- This is the lower half of a housing that holds a servo and a rolling arm in an amphibious drone. Twenty are needed a year.
- Datum: craft centre; x runs out along the arm's axis. The upper half meets this one at z = 0, and a frame plate lies at z = −12.5 mm. Under the arm the plate has a slot 14 mm wide, from x = 30 to 62.
- Servo: x 10 to 37, y −7 to 19.5, 13 mm thick about z = 0. Its lead leaves at the back, on the axis.
- Bearings, 17 × 23 × 4 mm, start at x = 43.5, 52 and 62.5. A collar of 19 mm turns between the first two.
- Five pillars of 4.5 mm join the frame plates at (59.25, ±11.9), (40.35, ±11.9) and (33, −10.8).
- Loads: 32 N across the arm at x = 190; servo torque 0.6 N m.
- It floods with gritty fresh water and must drain.

With the first and last bearings taking the load, the outermost carries 32 × 144.5 / 19 = 243 N. On a 23 × 4 mm seat that is 2.6 MPa, easy for nylon. Twenty pieces do not repay a mould, so the shell is sintered PA12, and its seats are milled to 23.03 mm. Sintering strays by 0.2 mm or more, so the joint face, the servo pocket's floor and the pillar holes are milled in the same clamping, all from 0.3 mm of added stock: the holes are sintered at 4 mm, and milled rather than reamed, since a reamer would follow a hole that is out of place.

Only the first seat locates the arm, with 0.1 mm of end play; the others have 0.3 mm. Between the first two bearings the bore opens to 20.8 mm, clear of the collar.

The paired pillars stand just before the first and the last bearing seat, not beside them, which keeps the body 26 mm wide. Their bosses bulge out as ribs. The 4.6 mm holes dowel both halves, while the pillars carry the screw load.

The servo pocket has 0.05 mm of play on the flat face, to hold its torque, and 0.25 mm elsewhere. Crossed ribs 1.6 mm wide support the servo. A 4.5 × 16 mm window drains the bearings.

The model, in build123d:

```python
"""Lower shell."""

from build123d import *

LEAD_IN = 0.3
SHELL_H, SHELL_W, SHELL_END_X = 12.5, 26, 66.5
SERVO_PLAY, SERVO_FIT = 0.25, 0.05  # round the servo, and on each of its flat sides
FRAME_SCREWS = [(x, y) for x in (59.25, 40.35) for y in (11.9, -11.9)] + [(33, -10.8)]
PILLAR_HOLE_D = 4.6
PILLAR_BOSS_D = 6.6
ARM_BEARING = (17, 23, 4)  # 6703
ARM_BEARING_XS = (43.5, 52, 62.5)
SHELL_BORE_D, SHELL_SEAT_D, SEAT_END_PLAYS = 17.7, ARM_BEARING[1] + 0.03, (0.1, 0.3, 0.3)  # the first seat locates the arm
COLLAR_D = 19
PIN_X = 49.75
SERVO_BACK_X, SERVO_FACE_X, SERVO_Y0, SERVO_Y1, SERVO_T = 10, 37, -7, 19.5, 13
POCKET_XS, POCKET_START, POCKET_WALL, WINDOW_SIZE = (44, 55.5), 6.5, 1.2, (4.5, 16)  # in the shells' corners, and the drain between them
CRADLE_H, CRADLE_WALL, RIB_W, EAR_X, FOOT_W = 9, 1, 1.6, 30, 5
UP = (Align.CENTER, Align.CENTER, Align.MIN)
side = -1

x0, y0, y1 = SERVO_BACK_X - SERVO_PLAY, SERVO_Y0 - SERVO_PLAY, SERVO_Y1 + SERVO_PLAY
x1, wall, low = SERVO_FACE_X + SERVO_PLAY, CRADLE_WALL, (Align.MIN, Align.MIN)
with BuildPart() as shell:
    with BuildSketch() as block:
        with Locations((EAR_X, -SHELL_W / 2)):
            Rectangle(SHELL_END_X - EAR_X, SHELL_W, align=low)
        fillet(block.vertices().group_by(Axis.X)[0], 2)
        with Locations(*FRAME_SCREWS):  # the bosses stand out as upright ribs
            Circle(PILLAR_BOSS_D / 2)
    extrude(amount=side * SHELL_H)
    with BuildSketch(Plane.YZ.offset(POCKET_XS[0])):
        with Locations((0, side * (SHELL_H + POCKET_START) / 2)):
            Rectangle(SHELL_W - 2 * POCKET_WALL, SHELL_H - POCKET_START)
        Rectangle(2 * POCKET_START, 2 * SHELL_H, mode=Mode.SUBTRACT)
        Circle(SHELL_SEAT_D / 2 + POCKET_WALL, mode=Mode.SUBTRACT)
    extrude(amount=POCKET_XS[1] - POCKET_XS[0], mode=Mode.SUBTRACT)
    with BuildSketch():
        with Locations((x0 - wall, y0 - wall)):
            Rectangle(x1 - x0 + 2 * wall, y1 - y0 + 2 * wall, align=low)
    extrude(amount=side * CRADLE_H)
    with BuildSketch():  # crossed ribs under the servo
        with Locations(((x0 + x1) / 2, (y0 + y1) / 2)):
            Rectangle(x1 - x0 - 2, y1 - y0 - 2)
            for angle in (45, -45):
                Rectangle(2 * (x1 - x0), RIB_W, rotation=angle, mode=Mode.SUBTRACT)
    extrude(amount=side * SHELL_H, mode=Mode.SUBTRACT)
    with BuildSketch():  # foot on the frame plate
        with Locations((x0 - wall, -FOOT_W / 2)):
            Rectangle(2 * wall, FOOT_W, align=low)
    extrude(amount=side * SHELL_H)
    with BuildSketch():  # servo pocket
        with Locations((x0, y0)):
            Rectangle(x1 - x0, y1 - y0, align=low)
    extrude(amount=side * (SERVO_T / 2 + SERVO_FIT), mode=Mode.SUBTRACT)
    with Locations((x0, 0, 0)):  # way for the servo lead
        Box(4, 5, 5, mode=Mode.SUBTRACT)
    with Locations(Plane.YZ.offset(SERVO_FACE_X)):
        Cylinder(SHELL_BORE_D / 2, SHELL_END_X, align=UP, mode=Mode.SUBTRACT)
    for x, play in zip(ARM_BEARING_XS, SEAT_END_PLAYS):
        with Locations(Plane.YZ.offset(x + ARM_BEARING[2] / 2)):
            Cylinder(SHELL_SEAT_D / 2, ARM_BEARING[2] + play, mode=Mode.SUBTRACT)
            Cylinder(COLLAR_D / 2 + 0.9, ARM_BEARING[2] + 0.8, mode=Mode.SUBTRACT)  # clear of the inner ring
    with Locations(Plane.YZ.offset(PIN_X)):
        Cylinder(COLLAR_D / 2 + 0.9, ARM_BEARING_XS[1] - ARM_BEARING_XS[0], mode=Mode.SUBTRACT)
    with Locations((PIN_X, 0, 0)):  # window that drains the bearings
        Box(*WINDOW_SIZE, 2 * SHELL_H, mode=Mode.SUBTRACT)
    with Locations(*FRAME_SCREWS):
        Hole(PILLAR_HOLE_D / 2)
    with Locations(*[(*p, min(0, side * SHELL_H)) for p in FRAME_SCREWS]):  # each half is lowered onto the pillars
        Cone(PILLAR_HOLE_D / 2 + LEAD_IN, PILLAR_HOLE_D / 2, LEAD_IN, align=UP, mode=Mode.SUBTRACT)

result = shell.part
```
